Design the piece that holds a fan motor over its impeller and closes the impeller's hood. Take the hood's rim as datum. The hood is 82.5 mm across outside and 79.4 mm inside at the rim, with four screws on a radius of 43 mm at 0, 120, 180 and 300°. The impeller is 75 mm across, turns at 18,500 rpm, and its back lies 1.5 mm below the rim. The motor stands above: 36 mm across, 28 mm long, its edges chamfered 0.6 mm, with two M3 holes 25 mm apart in its face and a 6 mm shaft. The robot's top panel is 38.9 mm above the rim. Loose cables run nearby and must never reach the impeller. The motor gets warm. We need 60,000 a year.

The rotor's axis must stay true in the hood beside a warm motor, so I mould this in glass-filled nylon. A closed plate 2.6 mm thick covers the hood and keeps cables out; its only openings are for the shaft and the screws. A ring under it, 1.2 mm deep, centres it in the hood with 0.2 mm of play at the side.

The motor stands in a sleeve 10 mm high, with six sloping ribs that carry side forces out toward the plate's edge. Its two screws are countersunk from below, because only 1.5 mm separates the plate from the impeller. Plate and motor together stand 30.6 mm high, which leaves 8.3 mm under the middle of the panel for the motor's wires. The mould parts at the plate's underside and needs no slide.

The part in CadQuery (millimetres):

```python
"""Fan mount. Its plate is closed, so that no loom can reach the impeller.

The hood's rim lies at z = 67.5 (MOUNT_Z), and Z points up toward the motor.
"""

import math
import cadquery as cq

WALL = 2
RIB_DRAFT = 0.6
WALL_FILLET, RIB_FILLET = WALL / 2, WALL / 4  # inside corners
PLAY = 0.2  # of the motor in its sleeve, across the diameter
SIDES = (1, -1)  # the motor's two screws, either side of the axis
CLEAR_D = 3.2
BOSS_D = 6
HOOD_R = 41.5
FAN_SCREW_R = 43
FAN_SCREWS = [(FAN_SCREW_R * math.cos(math.radians(a)), FAN_SCREW_R * math.sin(math.radians(a))) for a in (0, 120, 180, 300)]
MOUNT_Z, MOUNT_T, SLEEVE_H = 67.5, 2.6, 10
FAN_MOTOR_Z = MOUNT_Z + MOUNT_T
FAN_MOTOR_D = 36
FAN_MOTOR_SPAN = 25


def tan(degrees):
    return math.tan(math.radians(degrees))


def turned(*profile):
    """A solid about Z from its half section (r, z)."""
    return cq.Workplane("XZ").polyline(profile).close().revolve(360, (0, 0, 0), (0, 1, 0))


def web(start, end, thick):
    """A drafted rib along X, thick at its tip, on a foot, with a fillet all round its root."""
    length, width = end - start, thick + 2 * SLEEVE_H * tan(RIB_DRAFT)
    return (
        cq.Workplane("XY", origin=((start + end) / 2, 0, FAN_MOTOR_Z - 1))
        .box(length + 6 * RIB_FILLET, width + 6 * RIB_FILLET, 1, centered=(True, True, False))
        .faces(">Z")
        .workplane()
        .rect(length, width)
        .extrude(SLEEVE_H, taper=RIB_DRAFT)
        .edges(cq.selectors.BoxSelector((start - 0.1, -width, FAN_MOTOR_Z - 0.1), (end + 0.1, width, FAN_MOTOR_Z + 0.1)))
        .fillet(RIB_FILLET)
    )


top = FAN_MOTOR_Z + SLEEVE_H
flare = SLEEVE_H * tan(RIB_DRAFT)

plate = (
    cq.Workplane("XY", origin=(0, 0, MOUNT_Z))
    .circle(HOOD_R)
    .extrude(MOUNT_T)
    .pushPoints(FAN_SCREWS)
    .circle(BOSS_D / 2 + 0.6)
    .extrude(MOUNT_T)
)

sleeve_r = (FAN_MOTOR_D + 4.2) / 2
sleeve = turned((0, FAN_MOTOR_Z), (sleeve_r + flare, FAN_MOTOR_Z), (sleeve_r, top), (0, top))
mount = plate.union(sleeve).edges(cq.selectors.NearestToPointSelector((0, 0, FAN_MOTOR_Z))).fillet(WALL_FILLET)

stay = web(FAN_MOTOR_D / 2 + 1, HOOD_R - 4, 1.5).intersect(
    turned((0, FAN_MOTOR_Z), (HOOD_R - 2.5, FAN_MOTOR_Z), (FAN_MOTOR_D / 2 + 1.5, top - 1), (0, top - 1))
)
for a in range(0, 360, 60):
    mount = mount.union(stay.rotate((0, 0, 0), (0, 0, 1), a))

pilot = turned((HOOD_R - WALL - 1.3, MOUNT_Z), (HOOD_R - WALL - 1.2, MOUNT_Z - 1.2), (HOOD_R - WALL - 0.2, MOUNT_Z - 1.2), (HOOD_R - WALL, MOUNT_Z))  # pilot in the hood
mount = mount.union(pilot)

motor_r, lead = (FAN_MOTOR_D + PLAY) / 2, 0.5
motor = (
    turned((0, top), (motor_r + flare + lead, top), (motor_r + flare, top - lead), (motor_r, FAN_MOTOR_Z), (0, FAN_MOTOR_Z))
    .faces("<Z")
    .edges()
    .fillet(RIB_FILLET)  # the motor's chamfer clears the fillet
)

result = (
    mount.cut(motor)
    .copyWorkplane(cq.Workplane("XY", origin=(0, 0, FAN_MOTOR_Z)))
    .pushPoints([(0, 0)])
    .hole(10)
    .pushPoints(FAN_SCREWS)
    .hole(CLEAR_D)
    .copyWorkplane(cq.Workplane("YX", origin=(0, 0, MOUNT_Z)))
    .pushPoints([(0, s * FAN_MOTOR_SPAN / 2) for s in SIDES])
    .cskHole(3.4, 6.72, 90)
)
```
